Oriented brass stampings must slide from a feeder bowl down to a tapping nest in single file.

Datum: the nest's side face at the middle of its entry, on the track's floor level; x runs outward, y up.
- Parts travel 20 mm long, 17.5 mm wide, 2.0 mm high, collars up; 3.5 g each, dry.
- Nest floor at y = -0.2. A fixture plate lies at y = -12.2 out to x = 30, with M3 threads at x = 6, 13 mm either side of the middle.
- The bowl's outlet floor ends at x = 256, y = 128.8. It shakes and must not be touched.
- M4 cross bolts carry the track at (162, 72) and (210, 109).
- A sheet cover is screwed on top. On its level end by the nest stands an air-jet block, held by the same M3 screws as the track; it blows the parts through the cover toward the nest.
- A sensor looks straight down at x = 199, 6 mm toward the parts' closed edge, and must see nothing when no part is there.
- 60 a year.

The end heights leave a fall of 128.4 mm in a run of 254 mm. Two level ends, two arcs and a straight at 37 degrees join them. Parts slide on the straight while friction stays below tan 37° = 0.75. The level end by the nest gives them no pull; there the air jet blows them on.

The track is 32 mm wide and 15 mm thick, with a channel 20 mm wide and 2.8 mm deep. On the lower arc of 125 mm radius, a 20 mm part bridges the floor by 20² / (8 × 125) = 0.4 mm, so its top reaches 2.4 mm and clears the cover. Two stacked parts can't pass.

Flat bar is bent oversize, then underside, cover seat and channel are milled. The crest, 70 mm at the floor, stretches the outer fibre by 7.5 / 65.3 = 11 %, and more with the milling stock on. 5052-H32 takes that cold; 6061-T6, at about 10 %, would risk cracks.

A 5 mm hole through the floor lets the sensor's beam pass when the channel is empty.

CAD program (FreeCAD, mm):

```python
"""Right track."""

import math
import FreeCAD as App
import Part
from FreeCAD import Vector

CHANNEL_D = 2.8
FIXTURE_Z = 820
NEST_W = 140
FEEDER_X = 525
FEEDER_Z = {-1: 658, 1: 688}
MOUNT_H = 20
BASE_H = 58
SPRING_ROOM = 112
TOP_PLATE_T = 15
BOWL_Z = MOUNT_H + BASE_H + SPRING_ROOM + TOP_PLATE_T
BOWL_T = 2
LEDGE_Z = 100  # top of the rim shelf above the bowl's floor
NARROW_BANK = 15
APRON_W = 13
SORT_T = 3
SORT_PITCH = 70
SORT_FROM = 117
SORT_TO = 270
SORT_STEP = 0.4
NARROW_Z, NARROW_DROP = LEDGE_Z - SORT_STEP, APRON_W * math.tan(math.radians(NARROW_BANK))  # the top of the bowl's sorting ledge, and how far its floor falls to the wall
SORT_Z = NARROW_Z - NARROW_DROP - SORT_STEP - SORT_T  # the underside of the bowl's own sorting channel where it begins
OUTLET_Z = SORT_Z - SORT_PITCH * (SORT_TO - SORT_FROM) / 360
OUTLET_L = 199
TRACK_W = 32
TRACK_H = 15
TRACK_R = 125
CREST_R = 70
TRACK_LEAD = 5
TRACK_TAIL = 15
TRACK_CHANNEL = 20
QUEUE_SPOT = 6
TRACK_FLOOR = TRACK_H - CHANNEL_D
TRACK_Z = FIXTURE_Z + TRACK_FLOOR  # each floor on the parts' way lies a little below the one before
TRACK_TOP_X = FEEDER_X - OUTLET_L - 2
TRACK_RUN = TRACK_TOP_X - NEST_W / 2
TRACK_DROP = {side: z + BOWL_Z + BOWL_T + OUTLET_Z + SORT_T - SORT_STEP - TRACK_Z for side, z in FEEDER_Z.items()}
TRACK_SCREW_Y = 13
TRACK_END_SCREW = 6
POST_X = 232
STAY_X = 280
STAY_LEAN = 17
STAY_SENSOR = 38
PITCH = {3: 0.5, 4: 0.7, 5: 0.8, 6: 1, 8: 1.25, 10: 1.5, 12: 1.75, 16: 2}
CLEAR = {3: 3.4, 4: 4.5, 5: 5.5, 6: 6.6, 8: 9, 10: 11, 12: 13.5}
DOWN = Vector(0, 0, -1)
FRONT = Vector(0, -1, 0)


def sin(degrees):
    return math.sin(math.radians(degrees))


def cos(degrees):
    return math.cos(math.radians(degrees))


def polar(r, angle):
    return Vector(r * cos(angle), r * sin(angle), 0)


def holes(d, depth, spots, along=DOWN):
    return [Part.makeCylinder(d / 2, depth, spot, along) for spot in spots]


def tapped(d, depth, spots, along=DOWN):
    """Blind threads, with the tap drill three pitches deeper."""
    pitch = PITCH[d]
    return holes(d, depth, spots, along) + holes(round(d - pitch, 1), depth + 3 * pitch, spots, along)


def strip(t, start, heading, *moves):
    """Section of bent sheet along its middle line: each move is a length, or a bend (angle to the left, inside radius)."""
    here, sides = start, ([], [])
    for move in moves:
        left = polar(1, heading + 90)
        if isinstance(move, tuple):
            angle, r = move[0], math.copysign(move[1] + t / 2, move[0])
            centre = here + left * r
            for side, off in zip(sides, (t / 2, -t / 2)):
                side.append(Part.Arc(*[centre + polar(r - off, heading - 90 + angle * k) for k in (0, 0.5, 1)]))
            heading += angle
            here = centre + polar(r, heading - 90)
        else:
            there = here + polar(move, heading)
            for side, off in zip(sides, (t / 2, -t / 2)):
                side.append(Part.LineSegment(here + left * off, there + left * off))
            here = there
    upper, lower = sides
    first = Part.LineSegment(upper[0].StartPoint, lower[0].StartPoint)
    last = Part.LineSegment(lower[-1].EndPoint, upper[-1].EndPoint)
    outline = lower + [last] + upper[::-1] + [first]
    return Part.Face(Part.Wire([curve.toShape() for curve in outline]))


def track_slope(side):
    """Angle and length of the straight between a track's two arcs."""
    radii = TRACK_R + CREST_R
    run, rise = TRACK_RUN - TRACK_LEAD - TRACK_TAIL, radii - TRACK_DROP[side]
    straight = math.sqrt(run**2 + rise**2 - radii**2)
    return math.degrees(math.atan2(radii, straight) - math.atan2(rise, run)), straight


def track_band(side, low, high, width):
    """The track between two heights above the channel's floor."""
    angle, straight = track_slope(side)
    section = strip(high - low, Vector(0, (low + high) / 2, -width / 2), 0, TRACK_TAIL, (angle, TRACK_R - high), straight, (-angle, CREST_R + low), TRACK_LEAD)
    return section.extrude(Vector(0, 0, width))


def on_slope(side, share, height):
    angle, straight = track_slope(side)
    return Vector(TRACK_TAIL, TRACK_R, 0) + polar(TRACK_R - height, angle - 90) + polar(straight * share, angle)


def over_slope(side, x, height):
    """The point that lies x from the machine's middle and so high above the floor of the track's straight."""
    low, high = (on_slope(side, share, height) for share in (0, 1))
    return low + (high - low) * ((x - NEST_W / 2 - low.x) / (high.x - low.x))


def post_bolt(side):
    return over_slope(side, POST_X, -TRACK_FLOOR / 2)


def stay_bolt(side):
    return over_slope(side, STAY_X, -TRACK_FLOOR / 2)


def cover_screws(side, height):
    return [on_slope(side, share, height) + Vector(0, 0, k * TRACK_SCREW_Y) for share in (0.15, 0.8) for k in (-1, 1)]


def queue_spot(side, height):
    """The queue sensor's beam meets the parts' closed edge on the steep straight, where none rests unless the track is full."""
    return over_slope(side, STAY_X - STAY_SENSOR * sin(STAY_LEAN), height) + Vector(0, 0, side * QUEUE_SPOT)


side = 1

track = track_band(side, -TRACK_FLOOR, CHANNEL_D, TRACK_W)
track = track.cut(track_band(side, 0, CHANNEL_D + 1, TRACK_CHANNEL))

cuts = holes(CLEAR[4], TRACK_W, [spot + Vector(0, 0, TRACK_W / 2) for spot in (post_bolt(side), stay_bolt(side))])
cuts += tapped(3, 7, cover_screws(side, CHANNEL_D), polar(1, track_slope(side)[0] - 90))
cuts += holes(CLEAR[3], TRACK_H, [Vector(TRACK_END_SCREW, CHANNEL_D, k * TRACK_SCREW_Y) for k in (-1, 1)], FRONT)
cuts += holes(5, 2 * TRACK_H, [queue_spot(side, 2)], FRONT)  # with no part there, the queue sensor sees nothing
for tool in cuts:
    track = track.cut(tool)

result = track.removeSplitter()
Part.show(result)
```
